Two of these uprights, 220 mm apart between centres, carry the sensor head of a driverless truck. Each stands on a foot plate, taken as z = 0, and ends under a crown plate at z = 1,118. A cross member meets its inner side at z = 690, and a screen's lead passes into it there. A light bar, 22 wide, lies on the outer side from z = 808 to 1,113, held by M3 screws at z = 816 and 1,105, with its lead at z = 838. Up to two sensor leads with plugs of 15 mm run from foot to crown, and none may show. A person may pull with 250 N, 1,283 mm above the foot, on the pair. The truck works indoors; 400 are needed a year.

Hidden leads call for a hollow post, and a standard section needs only a saw and a drilling jig. I take 60 × 40 × 3 mm S235 tube, 1,118 long. Its 54 × 34 bore lets the 15 mm plugs pass one after another beside leads already in place.

Strength is no issue. Fore and aft, the weak way, the pull gives each post 125 N × 1,283 mm = 160 Nm on 6,720 mm³, or 24 MPa, and the top moves about 3 mm.

The 3 mm wall holds six turns of M3, so the light bar's two screws are tapped straight into it. A 15 mm hole behind the bar takes its lead, and a 20 mm hole in the inner side opens into the cross member. All holes lie on the post's middle line, so one part serves both sides when turned half round.

The part in build123d (millimetres):

```python
"""Mast post. z counts from the floor: the top of the foot plate, z = 0 in the brief, lies at z = 627 here. The outer side faces +y."""

import math
from build123d import *

FRAME_TOP = 617
BUSH_BORE = 15
POST_D = 40
POST_W = 60
POST_T = 3
POST_R = 6
POST_TOP = 1745
FOOT_PLATE_T = 10
STRIP_Z0 = 1435
STRIP_Z1 = 1740
SCREEN_Z = 1317
MAST_Z0 = FRAME_TOP + FOOT_PLATE_T
X, Y, Z = Vector(1, 0, 0), Vector(0, 1, 0), Vector(0, 0, 1)
CUT = Mode.SUBTRACT


def outline(*points):
    """A face through (x, y) or (x, y, corner radius)."""
    stops = []
    for before, here, after in zip(points[-1:] + points[:-1], points, points[1:] + points[:1]):
        p = Vector(*here[:2])
        a, b = (Vector(*before[:2]) - p).normalized(), (Vector(*after[:2]) - p).normalized()
        if len(here) > 2 and here[2]:
            half = math.radians(a.get_angle(b)) / 2
            leg = here[2] / math.tan(half)
            stops.append((p + a * leg, p + (a + b).normalized() * (here[2] / math.sin(half) - here[2]), p + b * leg))
        else:
            stops.append((p, None, p))
    edges = []
    for (start, middle, end), following in zip(stops, stops[1:] + stops[:1]):
        if middle is not None:
            edges.append(Edge.make_three_point_arc(start, middle, end))
        if (following[0] - end).length > 1e-6:
            edges.append(Edge.make_line(end, following[0]))
    face = Face(Wire(edges))
    return face if face.normal_at().Z > 0 else -face


def oblong(x0, x1, y0, y1, r=0):
    return outline((x0, y0, r), (x1, y0, r), (x1, y1, r), (x0, y1, r))


def slab(face, axis, start, end, mode=Mode.ADD):
    """Extrudes a face along an axis: a (y, z) face along X, an (x, z) face along Y, an (x, y) face along Z."""
    plane = Plane.YZ if axis is X else Plane.XZ if axis is Y else Plane.XY
    extrude((plane * face).moved(Location(axis * start)), amount=end - start, dir=axis, mode=mode)


def block(x0, x1, y0, y1, z0, z1, r=0, mode=Mode.ADD):
    slab(oblong(x0, x1, y0, y1, r), Z, z0, z1, mode)


def pegs(d, points, way, length, mode=Mode.ADD):
    """Round bars that start at the points."""
    with Locations(*[Plane(Vector(p), z_dir=way).location for p in points]):
        Cylinder(d / 2, length, align=(Align.CENTER, Align.CENTER, Align.MIN), mode=mode)


def holes(d, points, way, depth):
    pegs(d, points, way, depth, CUT)


def box_tube(depth, width, wall, r, z0, z1):
    block(-depth / 2, depth / 2, -width / 2, width / 2, z0, z1, r)
    block(wall - depth / 2, depth / 2 - wall, wall - width / 2, width / 2 - wall, z0, z1, r - wall, CUT)


def strip_screws():
    return STRIP_Z0 + 8, STRIP_Z1 - 8


with BuildPart() as post:
    box_tube(POST_D, POST_W, POST_T, POST_R, MAST_Z0, POST_TOP)
    holes(3, [(0, POST_W / 2, z) for z in strip_screws()], -Y, POST_T)
    holes(BUSH_BORE, [(0, POST_W / 2, STRIP_Z0 + 30)], -Y, POST_T)
    holes(20, [(0, -POST_W / 2, SCREEN_Z)], Y, POST_T)

result = post.part
```
